- Supports a two-pole breaker so that its nose stands in a panel opening.
- Datum: the breaker's middle, at the top of the deck below; x towards the back.
- Breaker: on a 35 mm wide rail, 44 mm long across x. The rail's underside is 100 mm up, held by two M4 screws with nuts at x = 0, 12 mm each side.
- Deck: begins only at x = 20. Two tapped M4 holes at x = 42, 12 mm each side.
- Panel opening: 0.5 mm clear all round the nose, so the breaker must be able to find its place along x by 1.5 mm each way.
- Load: 40 N down on the toggle, as far forward as x = -20. Sideways pushes are caught by the opening.
- Room: a regulator ring starts 27 mm to one side, a contactor at x = 57.
- Volume: 400 a year.

The deck ends short of the breaker, so the support must stand behind it and reach forward. A Z does this in one bent strip: a shelf under the rail, an upright at x = 24, and a foot running back to x = 52, clear of the contactor.

I cut it by laser from 2 mm galvanised steel, 44 mm wide to match the rail, and bend it twice at 2 mm inside radius. No tool is needed. A toggle push of 40 N acts up to 44 mm from the upright: 1,760 N mm / 29 mm3 gives about 60 MPa, so one upright is enough.

The foot's holes are slots, 7.5 x 4.5 mm, which give the 1.5 mm each way. Their screws are tightened once the nose sits freely in the panel. The shelf's holes are plain, 4.5 mm. Its underside is open, so the rail's nuts can be reached. All holes lie clear of the bends.

CAD program (CadQuery, mm):

```python
"""Breaker bracket."""

import cadquery as cq

CLEAR = {3: 3.4, 4: 4.5, 5: 5.5, 8: 9, 10: 11}  # clearance holes
BRACKET_W, BRACKET_T, BRACKET_R, BRACKET_H, BRACKET_PITCH = 44, 2, 2, 100, 24
BRACKET_FOOT_Y, BRACKET_SLOT = 42, 7.5  # its foot's screws, from the breaker's middle; the slots let the breaker find its cut-out
BRACKET_LINE = [(-20, BRACKET_H - BRACKET_T / 2), (24, BRACKET_H - BRACKET_T / 2), (24, BRACKET_T / 2), (52, BRACKET_T / 2)]


def bent_strip(line, width, t, r):
    """A Z-shaped strip whose middle follows the line in the XZ plane."""
    start, top, foot, end = line
    h = t / 2
    upper = [(start[0], start[1] + h), (top[0] + h, top[1] + h), (foot[0] + h, foot[1] + h), (end[0], end[1] + h)]
    lower = [(start[0], start[1] - h), (top[0] - h, top[1] - h), (foot[0] - h, foot[1] - h), (end[0], end[1] - h)]
    strip = cq.Workplane("XZ").polyline(upper + lower[::-1]).close().extrude(width / 2, both=True)

    # inside of each bend, then its outside
    for (x, z), radius in [(lower[1], r), (upper[2], r), (upper[1], r + t), (lower[2], r + t)]:
        strip = strip.edges("|Y").edges(cq.selectors.NearestToPointSelector((x, 0, z))).fillet(radius)
    return strip


slots = (
    cq.Workplane("XY")
    .pushPoints([(BRACKET_FOOT_Y, s * BRACKET_PITCH / 2) for s in (-1, 1)])
    .slot2D(BRACKET_SLOT, CLEAR[4])
    .extrude(BRACKET_T)
)
holes = (
    cq.Workplane("XY", origin=(0, 0, BRACKET_H - BRACKET_T))
    .pushPoints([(0, s * BRACKET_PITCH / 2) for s in (-1, 1)])
    .circle(CLEAR[4] / 2)
    .extrude(BRACKET_T)
)

result = bent_strip(BRACKET_LINE, BRACKET_W, BRACKET_T, BRACKET_R).cut(slots).cut(holes)
```
